- Carries the left coarse-focus knob of a stereo microscope on the end of the hollow pinion sleeve, and limits that sleeve's end play.
- Datum: the sleeve's 10 mm shoulder; outward is positive.
- Sleeve end: 7.96 mm in diameter from 0 to 7.9 mm, with a flat 3.4 mm from the axis from 1.9 mm outward.
- Fixed bearing round the sleeve: 15.96 mm in diameter, ends at -0.1 mm.
- Knob: stands on three hexagon posts, 4.5 mm across flats, with M2.5 studs 5 mm long. They sit 13.6 mm from the axis, 120° apart, with their feet at -0.1 mm.
- Room: 47 mm across, from -7.5 to +15 mm.
- Torque while lifting: 690 N mm of brake friction plus 35 N x 5.75 mm of weight, 890 N mm in all.
- Dry room, 5 to 40 °C; 2,000 a year.

The disc has to pass 890 N mm from three posts to a sleeve 8 mm thick, and stop the sleeve from sliding. It is turned from brass C360, which cuts and taps cleanly.

The plate is 46 mm across and 4.9 mm thick, so the M2.5 threads hold nearly the whole 5 mm stud. Each post pushes with 890 / (3 x 13.6) = 22 N.

A hub 20 mm across and 8 mm high ends level with the sleeve. Its 6 mm wall takes an M3 x 6 set screw, which bears on the flat and stays below the surface. The screw lies midway between two posts, where a key can reach it.

On the inner side a recess 17 mm wide clears the bearing by 0.5 mm all round. Its floor rests on the sleeve's shoulder, 0.1 mm from the bearing's end, so the disc also serves as the sleeve's stop on this side.

The model, in build123d:

```python
"""Knob disc. z runs outward along the sleeve's axis; the sleeve's shoulder, the brief's datum, lies at z = 58.6."""

from math import cos, pi, sin
from build123d import *

UP = (0, 0, 1)
RIGHT = (1, 0, 0)
HANG = (Align.CENTER, Align.CENTER, Align.MAX)
CUT = Mode.SUBTRACT
EDGE = 0.3


def at(x, y, z, out=UP):
    """A place on a face that looks toward out."""
    return Plane((x, y, z), z_dir=out).location


def spots(points, z, out=UP):
    return [at(x, y, z, out) for x, y in points]


def radial(radius, z, angles):
    return [Rot(0, 0, a) * at(radius, 0, z, RIGHT) for a in angles]


WASHER_Z = 50.5
KNOB_Z = 58.5
BRAKE_WAVE = 1.6
BRAKE_T = 0.5
DISC_Z = WASHER_Z + BRAKE_WAVE + BRAKE_T
JOURNAL_D = 16
SLEEVE_END = 8
SLEEVE_SHOULDER = KNOB_Z + 0.1
KNOB_SCREWS = [(13.6 * cos(a), 13.6 * sin(a)) for a in (pi / 3, pi, -pi / 3)]
HUB_SET = radial(9, KNOB_Z + 4.5, [0])


def bore(places, d, depth, lead=1):
    with Locations(*[p * Pos(0, 0, lead) for p in places]):
        Cylinder(d / 2, depth + lead, align=HANG, mode=CUT)


def turned(z, outside, inside=(), edge=EDGE):
    """Revolves steps (diameter, up to z) that start at z; a pair of diameters is a cone. Outside corners are chamfered."""
    def steps(rows, z):
        for d, top in rows:
            d0, d1 = d if isinstance(d, tuple) else (d, d)
            yield from (Vector(d0 / 2, z), Vector(d1 / 2, top))
            z = top
    ring = [*steps(outside, z), *list(steps(inside or [(0, outside[-1][1])], z))[::-1]]
    ring, points = [p for p, q in zip(ring, ring[1:] + ring[:1]) if p != q], []
    for a, p, b in zip(ring[-1:] + ring, ring, ring[1:] + ring[:1]):
        u, v = (p - a).normalized(), (b - p).normalized()
        sharp = edge and p.X and u.cross(v).Z > 0.99 and min((p - a).length, (b - p).length) > 2.5 * edge
        points += [p - u * edge, p + v * edge] if sharp else [p]
    with BuildSketch(Plane.XZ) as section:
        Polygon(*points, align=None)
    revolve(section.sketch, Axis.Z)


with BuildPart() as part:
    turned(DISC_Z + 1, [(46, KNOB_Z), (20, KNOB_Z + 8)], [(JOURNAL_D + 1, SLEEVE_SHOULDER), (SLEEVE_END, KNOB_Z + 8)])
    bore(spots(KNOB_SCREWS, KNOB_Z), 2.5, 6)
    bore(HUB_SET, 3, 6, 2)

result = part.part
```
